One residual current device (RCD) feeds five circuit breakers to its left through a common live conductor below them, in an indoor 230 V board built 50,000 times a year. Measured from the RCD's live terminal, the breakers' terminals lie at 18, 36, 54, 72 and 90 mm; each mouth is open downward, 9 mm wide and 14 mm deep, with its clamp screw's axis 9 mm above the device's underside. The RCD passes up to 80 A and each breaker up to 32 A, the conductor must draw out downward once the screws are slack, and an insulating shield pushed on from the front grips a flat edge 1.5 mm thick that ends 18 mm in front of the clamping faces.

Six terminals in line call for one comb instead of five wires. It is blanked from 1.5 mm copper and its pins are bent up at right angles, so that all of them enter from below in one move.

The bar is 100 mm long and 15 mm deep. Next to the feed it carries 80 A / 22.5 mm² = 3.6 A/mm². The feed pin takes the whole current, so it is 8 mm wide: 80 / 12 = 6.7 A/mm² over a short length, with 0.5 mm to spare on each side of the mouth. A 4 mm pin there would carry 13 A/mm². The five breaker pins are 4 mm wide and carry 32 / 6 = 5.3 A/mm².

The pins stand 13.5 mm above the bar. With the bar 1.4 mm below the devices they reach 12.1 mm in, 3.1 mm past the screw's axis. The bar's rear edge lies 3 mm in front of the pins, clear of their 1.5 mm bends.

The model, in CadQuery:

```python
"""Comb busbar. X runs to the front, with the clamping faces at X = 19; Y runs up, with the devices' underside at Y = -45;
Z runs to the left from the middle of the RCD's live terminal."""

import cadquery as cq

MODULE = 18
CLAMP_U = 19
COMB_T, COMB_PIN, COMB_PIN_L, COMB_V, COMB_FRONT = 1.5, 4, 13.5, -46.4, 37
COMB_WAYS = (9, 5)
COMB_FEED = 8


def strip(start, end):
    """A bent strip of thickness COMB_T, with the inside radius COMB_T, from start to end along z."""
    return (
        cq.Workplane("XY", origin=(0, 0, start))
        .moveTo(CLAMP_U, COMB_V + COMB_PIN_L)
        .lineTo(CLAMP_U - COMB_T, COMB_V + COMB_PIN_L)
        .lineTo(CLAMP_U - COMB_T, COMB_V + COMB_T)
        .tangentArcPoint((2 * COMB_T, -2 * COMB_T))
        .lineTo(COMB_FRONT, COMB_V - COMB_T)
        .lineTo(COMB_FRONT, COMB_V)
        .lineTo(CLAMP_U + COMB_T, COMB_V)
        .tangentArcPoint((-COMB_T, COMB_T))
        .close()
        .extrude(end - start)
    )


ways = COMB_WAYS[1]

start, end = -(COMB_FEED + COMB_PIN) / 2, ways * MODULE + COMB_PIN
bar = cq.Workplane("XY", origin=(CLAMP_U + 2 * COMB_T, COMB_V - COMB_T, start)).box(
    COMB_FRONT - CLAMP_U - 2 * COMB_T, COMB_T, end - start, centered=False
)
for k, width in enumerate([COMB_FEED] + [COMB_PIN] * ways):
    bar = bar.union(strip(k * MODULE - width / 2, k * MODULE + width / 2))

result = bar
```
